Please design the seal between a cable duct and the robot casting it is screwed to. The casting is kept slightly above booth pressure, at most 5 kPa, and the outside is wiped with paint solvent.

Both faces are machined, 125 wide and 88 high with corners of R8, and stand 1 mm apart once tightened. Measure from the lower left corner, seen from outside:
- cable opening: x 17 to 108, y 15 to 75, corners R4
- four M6 screws: (43, 8), (91, 8), (43, 81), (91, 81)
- two 6 mm dowels, which locate the duct: (9, 11), (117, 72)

The seal must not narrow the cable opening. We need 300 a year.

Solvent on one side and a few kilopascals on the other call for a resistant rubber more than a strong one, so I take FKM sheet. It withstands xylene and white spirit, but swells in ketones and esters, such as the acetone and butyl acetate in many thinners. A wipe wets only the 1 mm edge, which soon dries; look at that edge at each service, and change a gasket that has swollen. The sheet is 1.2 mm thick; closing the joint to 1 mm squeezes it by 0.2 / 1.2 = 17%.

The outline and opening follow the two faces, so the full width of the rim seals and nothing stands into the cable way. The screw holes are 6.6 mm. The narrowest band is beside the upper screws, between hole and opening: 81 − 75 − 3.3 = 2.7 mm. That is the place to inspect after cutting.

The dowel holes are 6 mm, the size of the pins, so the gasket hangs on them while the duct is brought up.

A water jet cuts outline, opening and holes in one setting. Never use a laser: FKM gives off hydrogen fluoride when it burns, which is poisonous. At 300 a year that saves a punching die and lets the shape change freely.

The model, in build123d:

```python
"""Duct gasket, in the robot's coordinates: the lower left corner that the brief measures from is at x = 5, z = 318.
The sheet lies on the casting's face at y = -251 and reaches out to y = -252.2, uncompressed; outside is towards -y."""

import math
from typing import NamedTuple
from build123d import *

AXIS = (0, 0)
STOCK = 3
LEAD_IN = 0.5
LAND_CUTTER = (45, 4, 9)  # diameter, width and neck of the disc that cuts behind flanges
GASKET_SHEET, GASKET = 1.2, 1  # as cut, and squeezed
PLUG_THREAD = 13.16
PITCH = {3: 0.5, 4: 0.7, 5: 0.8, 6: 1, 8: 1.25, 10: 1.5, 12: 1.75, PLUG_THREAD: 1.337, 14: 2, 16: 2, 20: 2.5, 24: 3}
CLEARANCE = {3: 3.4, 4: 4.5, 5: 5.5, 6: 6.6, 8: 9, 10: 11, 12: 13.5, 14: 15.5, 16: 17.5, 20: 24}
HEAD = {3: 5.5, 4: 7, 5: 8.5, 6: 10, 8: 13, 10: 16, 12: 18, 14: 21, 16: 24, 20: 30}  # ISO 4762
WASHERS = {6: (11, 1.6), 8: (15, 1.6)}  # ISO 7092, hardened and captive: outside, thickness
DRILL_POINT = 140


class Side(NamedTuple):
    """A way to look at a piece: points are (u, v), levels run along w, and sign says from which end."""
    u: tuple
    v: tuple
    w: tuple
    sign: int
    origin: tuple = (0, 0, 0)

    @property
    def out(self):
        return Vector(self.w) * self.sign

    @property
    def back(self):
        return self._replace(sign=-self.sign)

    def at(self, level, point=AXIS):
        return Vector(self.origin) + Vector(self.u) * point[0] + Vector(self.v) * point[1] + Vector(self.w) * level

    def sheet(self, level):
        return Plane(self.at(level), x_dir=self.u, z_dir=Vector(self.u).cross(Vector(self.v)))

    def place(self, level, point=AXIS, turn=0):
        return Plane(self.at(level, point), x_dir=self.u, z_dir=self.out).location * Rot(0, 0, turn)


TOP = Side((1, 0, 0), (0, 1, 0), (0, 0, 1), 1)
RIGHT = Side((1, 0, 0), (0, 0, 1), (0, 1, 0), 1)
LEFT = RIGHT.back


class Holes(NamedTuple):
    """Holes from level inward: "through", "flat" bottomed, "reamed", "tapped" blind or "tapped through"."""
    side: Side
    points: list
    level: float
    d: float
    depth: float
    kind: str = "through"


class Seat(NamedTuple):
    """A round recess from top down to floor, cut round a cast hole of diameter cored; lead is the width and angle of its chamfer."""
    side: Side
    centre: tuple
    d: float
    top: float
    floor: float
    cored: float = 0
    lead: tuple = (LEAD_IN, 45)


class Flat(NamedTuple):
    """A cast pad that is faced down to level; band is the width of its metal, if it is a rim, and walls the edges that metal stands beside."""
    side: Side
    outline: list
    level: float
    band: float = 0
    walls: tuple = ()


class Land(NamedTuple):
    """Bare seats for screws behind a flange: a disc comes in at level, as near to centre as radius, and runs along each arc (from, to)."""
    side: Side
    centre: tuple
    level: float
    radius: float
    arcs: list


class Dowels(NamedTuple):
    """Pins that are pressed, sunk deep, into the face at level joint, and clock what is screwed onto it.
    Where a pilot or a round pin at centre locates that piece they are diamond pins, with their lands along the circle about it; tail is what stands out at the back."""
    side: Side
    points: list
    d: int
    length: int
    joint: float
    sunk: float
    tail: float = 0
    centre: tuple = AXIS

    def places(self):
        side, centre = self.side, self.side.at(0, self.centre or AXIS)
        return [Plane(side.at(self.joint - side.sign * self.sunk, point), x_dir=side.at(0, point) - centre, z_dir=side.out).location for point in self.points]

    def seats(self, by=AXIS):
        return Holes(self.side, moved(self.points, by), self.joint, self.d, self.sunk + 0.5, "reamed")

    def sockets(self, gap=0):
        return Holes(self.side.back, self.points, self.joint + self.side.sign * gap, self.d, self.length - self.sunk - gap + 0.5, "reamed")


class Screws(NamedTuple):
    """Socket screws that bear at level head, with or without a captive washer, and enter their thread at level joint."""
    side: Side
    points: list
    d: int
    length: int
    head: float
    joint: float
    washer: bool = False

    @property
    def grip(self):
        return abs(self.head - self.joint)

    def places(self):
        return [self.side.place(self.head, point) for point in self.points]

    def clear(self):
        return Holes(self.side, self.points, self.head, CLEARANCE[self.d], self.grip)

    def passed(self, sheet):
        return Holes(self.side, self.points, self.joint, CLEARANCE[self.d], sheet)

    def behind(self, sheet):
        return [self.side.back.place(self.joint - self.side.sign * sheet, point) for point in self.points]

    def sunk(self, depth):
        return Holes(self.side, self.points, self.head + self.side.sign * depth, WASHERS[self.d][0] + 2.5 if self.washer else HEAD[self.d] + 1.5, depth, "flat")

    def tapped(self, through=0):
        return Holes(self.side, self.points, self.joint, self.d, through or self.length - self.grip + 2 * PITCH[self.d], "tapped through" if through else "tapped")


class Cover(NamedTuple):
    """A plate or flange, screwed with a gasket onto the face round an opening."""
    side: Side
    face: float
    outline: list
    opening: list
    thick: float
    points: list
    d: int
    length: int

    def above(self, height):
        return self.face + self.side.sign * (GASKET + height)

    @property
    def screws(self):
        return Screws(self.side, self.points, self.d, self.length, self.above(self.thick), self.face)


def polar(radius, angle, centre=AXIS):
    return centre[0] + radius * math.cos(math.radians(angle)), centre[1] + radius * math.sin(math.radians(angle))


def grid(us, vs):
    return [(u, v) for u in us for v in vs]


def moved(points, by):
    return [(u + by[0], v + by[1], *rest) for u, v, *rest in points]


def rectangle(u0, u1, v0, v1, radius):
    return [(u0, v0, radius), (u1, v0, radius), (u1, v1, radius), (u0, v1, radius)]


def grown(outline, by):
    """The outline with each edge moved outward; by is one size, or one for each edge."""
    count = len(outline)
    by = by if isinstance(by, list) else [by] * count
    edges = list(zip(outline, outline[1:] + outline[:1]))
    way = math.copysign(1, sum(a[0] * b[1] - a[1] * b[0] for a, b in edges))
    normals = [(way * (b[1] - a[1]) / math.dist(a[:2], b[:2]), way * (a[0] - b[0]) / math.dist(a[:2], b[:2])) for a, b in edges]
    corners = []
    for k, (u, v, radius) in enumerate(outline):
        (a, b), (c, d), p, q = normals[k - 1], normals[k], by[k - 1], by[k]
        det = a * d - b * c
        change = max(p, q) * math.copysign(1, det * way)
        corners.append((u + (p * d - q * b) / det, v + (a * q - c * p) / det, max(radius + change, min(radius, 4))))
    return corners


TURRET_DECK = 335
HALL_TOP = 406
WAY_CEILING = 393
DUCT_PORT = Cover(LEFT, -251, rectangle(5, 130, 318, HALL_TOP, 8), rectangle(22, 113, TURRET_DECK - 2, WAY_CEILING, 4), 8, grid((48, 96), (326, 399)), 6, 20)
DUCT_DOWELS = Dowels(LEFT, [(14, 329), (122, 390)], 6, 16, DUCT_PORT.face, 10, centre=None)


def drawn(plane, outline):
    """The sketch of an outline on a plane."""
    turns = []
    for before, corner, after in zip(outline[-1:] + outline[:-1], outline, outline[1:] + outline[:1]):
        point, radius = Vector(corner[:2]), corner[2]
        back, on = (Vector(before[:2]) - point).normalized(), (Vector(after[:2]) - point).normalized()
        half = math.radians(back.get_angle(on)) / 2
        middle = point + (back + on).normalized() * (radius / math.sin(half) - radius) if radius else point
        turns.append((point + back * (radius / math.tan(half)), middle, point + on * (radius / math.tan(half))))
    with BuildSketch(plane) as sketch:
        with BuildLine():
            for turn, following in zip(turns, turns[1:] + turns[:1]):
                if (turn[0] - turn[2]).length > 1e-4:
                    ThreePointArc(*turn)
                if (turn[2] - following[0]).length > 1e-4:
                    Line(turn[2], following[0])
        make_face()
    return sketch.sketch


def edges_at(part, side, level):
    depth = side.at(level).dot(Vector(side.w))
    return [edge for edge in part.edges() if all(abs((edge @ t).dot(Vector(side.w)) - depth) < 1e-3 for t in (0, 0.5, 1))]


def slab(side, outline, start, end, edge=0, foot=0, draft=0):
    """An outline extruded from start to end, narrowing by draft, with its edges rounded at the end and at the foot."""
    with BuildPart() as part:
        if draft:
            loft([drawn(side.sheet(start), outline), drawn(side.sheet(end), grown(outline, -abs(end - start) * math.tan(math.radians(draft))))], ruled=True)
        else:
            extrude(drawn(side.sheet(start), outline), end - start, dir=side.w)
        for level, radius in ((end, edge), (start, foot)):
            if radius:
                fillet(edges_at(part, side, level), radius)
    return part.part


def revolved(side, profile, centre=AXIS):
    """A profile of (radius, level, rounding) turned about the side's axis through centre."""
    origin = side.at(0, centre)
    with BuildPart() as part:
        revolve(drawn(Plane(origin, x_dir=side.u, z_dir=Vector(side.u).cross(Vector(side.w))), profile), Axis(origin, side.w))
    return part.part


def contour(steps, way, lead=LEAD_IN):
    """(radius, level) along steps, with a lead-in on each edge that stands out; way is 1 outside and -1 inside."""
    points = []
    for k, (d, start, end) in enumerate(steps):
        r = d / 2
        if start == end:
            points.append((r, start))
            continue
        free = [j < 0 or j == len(steps) or (level in steps[j][1:] and way * (d - steps[j][0]) > 2 * lead) for j, level in ((k - 1, start), (k + 1, end))]
        points += [(r - way * lead, start), (r, start + lead)] if free[0] and lead else [(r, start)]
        points += [(r, end - lead), (r - way * lead, end)] if free[1] and lead else [(r, end)]
    return points


def bore_contour(piece):
    """The inside of a turned piece; a blind end has no lead-in."""
    points, (d, start, _), (last, _, end) = contour(piece.inside, -1), piece.inside[0], piece.inside[-1]
    if start > piece.outside[0][1]:
        points[:2] = [(d / 2, start)]
    if end < piece.outside[-1][2]:
        points[-2:] = [(last / 2, end)]
    return points


def filled(side, points, centre=AXIS):
    return revolved(side, [(r, level, 0) for r, level in [(0, points[0][1]), *points, (0, points[-1][1])]], centre)


def turn(piece):
    add(filled(piece.side, contour(piece.outside, 1)))
    if piece.inside:
        remove(filled(piece.side, bore_contour(piece)))


def remove(*shapes):
    add(list(shapes), mode=Mode.SUBTRACT)


def drilled(holes):
    """Diameter and full depth of the drill that opens these holes."""
    if holes.kind.startswith("tapped"):
        return round(holes.d - PITCH[holes.d], 1), holes.depth + (2 * PITCH[holes.d] if holes.kind == "tapped" else 0)
    return (round(holes.d - 0.3, 1), holes.depth + 0.5) if holes.kind == "reamed" else (holes.d, holes.depth)


def cutters(cut):
    """The room that a machined feature takes out."""
    side = cut.side
    if isinstance(cut, Flat):
        return [slab(side, grown(cut.outline, 0.6), cut.level, cut.level + side.sign * (STOCK + 0.5))]
    if isinstance(cut, Seat):
        r, width, slope = cut.d / 2, cut.lead[0], math.tan(math.radians(cut.lead[1]))
        return [filled(side, [(r, cut.floor), (r, cut.top - side.sign * width / slope), (r + width + 0.2 * slope, cut.top + side.sign * 0.2)], cut.centre)]
    if isinstance(cut, Land):
        d, width, _ = LAND_CUTTER
        with BuildPart() as part:
            with BuildSketch(side.sheet(cut.level)):
                for start, end in cut.arcs:
                    if start == end:
                        with Locations(polar(cut.radius + d / 2, start, cut.centre)):
                            Circle(d / 2)
                    elif end - start < 360:
                        SlotArc(Edge.make_three_point_arc(*(polar(cut.radius + d / 2, angle, cut.centre) for angle in (start, (start + end) / 2, end))), d)
                    else:
                        with Locations(cut.centre):
                            Circle(cut.radius + d)
                            Circle(cut.radius, mode=Mode.SUBTRACT)
            extrude(amount=width, dir=-side.out)
        return part.part.solids()
    profile = [(0, 0, 0), (cut.d / 2, 0, 0), (cut.d / 2, -cut.depth, 0)]
    d, depth = drilled(cut)
    if depth > cut.depth:
        profile += [(d / 2, -cut.depth, 0), (d / 2, -depth, 0), (0, -depth - d / 2 / math.tan(math.radians(DRILL_POINT / 2)), 0)]
    else:
        profile += [(0, -depth, 0)]
    hole = revolved(TOP, profile)
    return [side.place(cut.level, point) * hole for point in cut.points]


def machine(cuts):
    if cuts:
        remove(*(cutter for cut in cuts for cutter in cutters(cut)))


def plate(side, outline, start, end, cuts=(), openings=()):
    with BuildPart() as part:
        add(slab(side, outline, start, end))
        for opening in openings:
            remove(slab(side, opening, start, end))
        machine(cuts)
    return part.part


cover = DUCT_PORT
cuts = [DUCT_DOWELS.sockets()]

result = plate(cover.side, cover.outline, cover.face, cover.above(GASKET_SHEET - GASKET), [cover.screws.clear(), *cuts], [cover.opening])
```
